One arm design must fit all four corners of a quadcopter, hold a motor at its end and come out for repair while the boards stay in. Measured inboard from the motor's axis, plates above and below grip it from 258 mm on, with an M4 bolt at 271 mm, an M3 screw at 296.3 mm and 8.8 mm aside, and a 3 mm board screw that stays put at 318.3 mm and 2.8 mm to the other side; these sides swap from each corner to the next. A neighbouring arm lies beyond a 45 degree plane that crosses the centre line at 337 mm. The motor's 46 mm foot takes four M4 screws from below on a 30 mm circle, and a 10 mm washer and screw head turn at its centre, reaching 2.2 mm below it. The rotor lifts 73 N; low mass matters, and 4,000 are needed a year.

Bending governs: 73 N at 265 mm is 19.3 N m just outside the bolt. A bar of 7075-T6, 27 x 10 mm, is milled from plate and pocketed from below. It keeps a 1 mm skin and 4.6 mm side walls there, which gives about 104 MPa. The walls thin to about 2 mm, just short of the motor's pad, as the moment falls, and a 1.2 mm zigzag rib between them resists twist.

The root is mitred at 45 degrees and forked. The fork clears the board screw by 0.5 mm at the nearer side and by 0.25 mm at its rounded inner corner, so the arm pulls straight out. M3 holes on both sides of the centre line let one arm serve every corner.

Under the motor a 2.5 mm floor takes the screws, whose heads lie sunk in the pocket. A 14 mm hole clears the turning screw head.

The part in build123d (millimetres):

```python
"""Arm. Root and holes are symmetric, so one arm fits all four corners.
x runs outboard along the centre line: 0 where the neighbour's 45 degree plane crosses it, 337 at the motor's axis. z = 0 is the underside."""

import math
from build123d import *

M3_CLEAR = 3.2
M4_CLEAR = 4.2
ARM_T = 10
SKIN, RIB, POCKET_CORNER, PLATE_POCKET_CORNER = 1, 1.2, 2.6, 3  # of the pockets
ARM_ANGLE, ARM_OFFSET = 45, 4  # each arm's centre line meets the aircraft's long axis this far from the aircraft's middle
ARM_REACH, ARM_W = 337, 27  # along that line to the motor; the motor diagonal is 680
ARM_BOLT_AT = 66
ROOT_GAP = 0.05  # the mitred roots of a left and a right arm butt together between the plates
FORK_PLAY = 2  # from the stack screw's axis: the root forks round it, so a broken arm draws out with the boards in place
TRUSS, TRUSS_BAYS, ARM_WALLS = (72, 311), 9, (4.6, 1.8)  # a zigzag rib takes the twist between two walls, which thin toward the motor
ROOT_POCKETS = [(23, 36.5, 10.5), (45, 61, 9.5)]  # from, to, half the width
MOTOR_POCKET, MOTOR_FLOOR = [(-25.4, 15.8), (-17, 19.8), (0, 21.8), (15, 18.2)], 2.5  # from the motor's axis
TIP_POCKET = [(16.5, 17.6), (22.5, 17.4), (28.6, 13.2), (38, 2.8)]
PAD_OUTLINE = [(-35, 13.5, 20), (-18, 21.5, 8), (0, 23.5, 30), (13, 21, 6), (17, 19, 3), (22, 19.5, 4), (30, 14.5, 4), (34, 9, 3), (43, 4.5, 4)]  # from the motor's axis
TIP_HOLE_AT = 34
SHAFT_END_HOLE = 14  # room for the shaft's end screw
STACK = 30.5  # board stack, 30.5 mm square M3
MID_POST = (39, 22.5)
MOTOR_PCD = 30  # motor foot, 4 x M4 on a 30 mm circle


def outline(corners):
    """A face through corners (x, y, radius)."""
    with BuildSketch() as sketch:
        Polygon(*[c[:2] for c in corners], align=None)
        for x, y, radius in corners:
            if radius:
                fillet(sketch.vertices().sort_by_distance((x, y, 0))[0], radius)
    face = sketch.face()
    return face if face.normal_at().Z > 0 else -face


def both_sides(half):
    """A half outline on the +y side, completed by its mirror image."""
    return half + [(x, -y, r) for x, y, r in reversed(half)]


def pair(x, y):
    return [(x, -y), (x, y)]


def in_arm(x, y):
    """A point of the aircraft's plan (from its middle, x aft, y to the right) in the rear right arm's own coordinates."""
    c, s = math.cos(math.radians(ARM_ANGLE)), math.sin(math.radians(ARM_ANGLE))
    return (x - ARM_OFFSET) * c + y * s, y * c - (x - ARM_OFFSET) * s


def polar(radius, angle):
    return radius * math.cos(math.radians(angle)), radius * math.sin(math.radians(angle))


def bays(rows, corner=PLATE_POCKET_CORNER):
    """Pockets along x, as (face, thickness of the floor)."""
    return [(outline(both_sides([(x0, half, corner), (x1, half, corner)])), SKIN) for x0, x1, half in rows]


def flat_piece(face, thickness, holes, slots=(), pockets=()):
    """A routed plate: holes are {diameter: places}, slots (x, y, size in x, size in y), pockets in the underside (face, floor)."""
    with BuildPart() as plate:
        with BuildSketch():
            add(face)
            for diameter, places in holes.items():
                with Locations(*places):
                    Circle(diameter / 2, mode=Mode.SUBTRACT)
            for x, y, length, width in slots:
                with Locations((x, y)):
                    SlotOverall(max(length, width), min(length, width), rotation=90 * (width > length), mode=Mode.SUBTRACT)
        extrude(amount=thickness)
        for pocket, floor in pockets:
            extrude(pocket, amount=thickness - floor, dir=(0, 0, 1), mode=Mode.SUBTRACT)
    return plate.part


MOTOR_HOLES = [polar(MOTOR_PCD / 2, 45 + 90 * k) for k in range(4)]


def arm_pockets():
    (start, end), (thick, thin) = TRUSS, ARM_WALLS
    nodes = [(start + (end - start) * k / TRUSS_BAYS, (-1) ** k * (ARM_W / 2 + RIB / 2 - thick + (thick - thin) * k / TRUSS_BAYS)) for k in range(TRUSS_BAYS + 1)]
    nodes = [(start, -nodes[0][1]), *nodes, (end, -nodes[-1][1])]
    with BuildSketch() as truss:
        for corners in zip(nodes, nodes[1:], nodes[2:]):
            add(offset(outline([(x, y, 0) for x, y in corners]), -RIB / 2, mode=Mode.PRIVATE))
        fillet(truss.vertices(), POCKET_CORNER)
    pad = [(outline(both_sides([(ARM_REACH + x, y, POCKET_CORNER) for x, y in half])), floor) for half, floor in ((MOTOR_POCKET, MOTOR_FLOOR), (TIP_POCKET, SKIN))]
    return bays(ROOT_POCKETS, POCKET_CORNER) + [(face, SKIN) for face in truss.faces().sort_by(Axis.X)] + pad


half, mitre = ARM_W / 2, ROOT_GAP * math.sqrt(2)
screw, aside = in_arm(STACK / 2, STACK / 2)
fork = aside + FORK_PLAY
side = [(screw + FORK_PLAY, fork, POCKET_CORNER), (fork + mitre, fork, 1), (half + mitre, half, 1)] + [(ARM_REACH + x, y, r) for x, y, r in PAD_OUTLINE]
holes = {M3_CLEAR: pair(*in_arm(*MID_POST)) + [(ARM_REACH + TIP_HOLE_AT, 0)],
         M4_CLEAR: [(ARM_BOLT_AT, 0)] + [(ARM_REACH + x, y) for x, y in MOTOR_HOLES],
         SHAFT_END_HOLE: [(ARM_REACH, 0)]}

result = flat_piece(outline(both_sides(side)), ARM_T, holes, pockets=arm_pockets())
```
